A gearmotor drives a rover's axle by chain, and this bracket holds it off the frame's side plate with the chain running in between. The chain must be adjustable for wear.

Datum: the motor shaft's axis and the plate's face. The axle is 129 mm away; call that line x.
- Plate: four M8 studs at x ±20, ±66 across.
- Gearhead: its face lies 52 mm from the plate; pilot 52, four M5 on a 62 circle, square to the rover, whose long axis lies 110 degrees clockwise from x, seen from the plate.
- Chain: its middle is 28 mm from the plate. It is 54 mm wide round the motor's sprocket and spreads to 68 mm at 38 mm toward the axle.
- An M6 jack screw pushes away from the axle, 44.5 mm to one side and 12.5 mm from the plate.

The chain pulls 1,760 N at its peak. The gearmotor weighs 2.9 kg and is 206 mm long. Cold bay, -40 °C. Four a year.

I bend a hat from one 3.04 mm sheet of 5052-H32, which takes the 4 mm bend radius. Its two walls run along the chain, so the pull loads them edgewise. The taut strand runs 23 mm off the motor's axis, so the nearer wall takes 76% of the pull: 1,330 N x 28 mm / 2,926 mm³ = 13 MPa. The strand also slants 10 degrees to x, which pushes each wall sideways with 155 N. Held at foot and top, the wall bends flatwise: 155 N x 25 mm / 117 mm³ = 33 MPa. Together that is 46 MPa, about a quarter of this sheet's yield. A flat plate on spacers would lean on its screws.

The walls stand 86 mm apart inside, which leaves 9 mm beside the chain where it is widest. The hat is 76 mm long. One wall's edge is where the jack screw pushes, on flat metal clear of the bend.

Slots of 16 x 9 mm in the feet let the bracket move 4 mm each way on its studs. Moving out by 4 mm takes up 8 mm of chain.

The gearhead centres in a 52.3 mm hole, and its screw holes are turned to keep it square to the rover. Feet are bent first, then the walls.

CAD program (OpenSCAD, mm):

```openscad
// Motor bracket. A hat over the chain; its slots take up the slack. x runs from the axle toward the motor.
// The motor shaft's axis is z. The plate's face is at z = -5.97, and the gearhead's at z = -58.

$fn = 96;
eps = 0.01;

SKIN = 1.21;
HEAVY = 3.04;
DRIVE_T = 4.76;
HEAVY_R = 4;
CLEAR = [[3, 3.4], [4, 4.5], [5, 5.5], [6, 6.6], [8, 9], [10, 11]];
CHAIN_ANGLE = 110;
GEAR_FACE = -58;
GEAR_PILOT = 52;
GEAR_CIRCLE = 62;
DRIVE_FACE = -SKIN - DRIVE_T;
BRACKET_L = 76;
BRACKET_INSIDE = 86;
BRACKET_W = 156;
BRACKET_STUD = 8;
SLOT_L = 16;
BRACKET_STUDS = [for (a = [-20, 20], b = [-66, 66]) [a, b]];

foot = BRACKET_W / 2;
wall = BRACKET_INSIDE / 2 + HEAVY;

function unit(v) = v / norm(v);

// The arc that rounds the right-angled corner b between a and c.
function rounded(a, b, c, r) =
    let (u = unit(a - b), v = unit(c - b), n = $fn / 4)
    [for (k = [0 : n]) b + r * (u + v - v * cos(90 * k / n) - u * sin(90 * k / n))];

// Half of one face of the sheet, from the foot's edge to the floor.
function half_face(x, top, floor_z, r_top, r_floor) =
    let (a = [-foot, top], b = [-x, top], c = [-x, floor_z], d = [0, floor_z])
    concat([a], rounded(a, b, c, r_top), rounded(b, c, d, r_floor));

// A symmetric outline from the corners of its left or right half.
function mirrored(half) =
    concat(half, [for (k = [len(half) - 1 : -1 : 0]) [-half[k].x, half[k].y]]);

// The section of the bent sheet.
module section() {
    outer = mirrored(half_face(wall, DRIVE_FACE - HEAVY, GEAR_FACE, HEAVY_R, HEAVY_R + HEAVY));
    inner = mirrored(half_face(wall - HEAVY, DRIVE_FACE, GEAR_FACE + HEAVY, HEAVY_R + HEAVY, HEAVY_R));
    polygon(concat(outer, [for (k = [len(inner) - 1 : -1 : 0]) inner[k]]));
}

// A through hole in the sheet that lies at z = 0.
module pierce(d, reach = 10) {
    cylinder(h = 2 * reach, d = d, center = true);
}

module slot(l, d) {
    hull()
        for (x = [-1, 1])
            translate([x * (l - d) / 2, 0])
                circle(d = d);
}

difference() {
    rotate([90, 0, 90])
        linear_extrude(BRACKET_L, center = true)
            section();

    translate([0, 0, GEAR_FACE]) {
        pierce(GEAR_PILOT + 0.3, $fn = 192);
        for (k = [0 : 3])
            rotate(45 - CHAIN_ANGLE + 90 * k)
                translate([GEAR_CIRCLE / 2, 0, 0])
                    pierce(lookup(5, CLEAR));
    }

    for (p = BRACKET_STUDS)
        translate([p.x, p.y, DRIVE_FACE - HEAVY - eps])
            linear_extrude(HEAVY + 2 * eps)
                slot(SLOT_L, lookup(BRACKET_STUD, CLEAR));
}
```
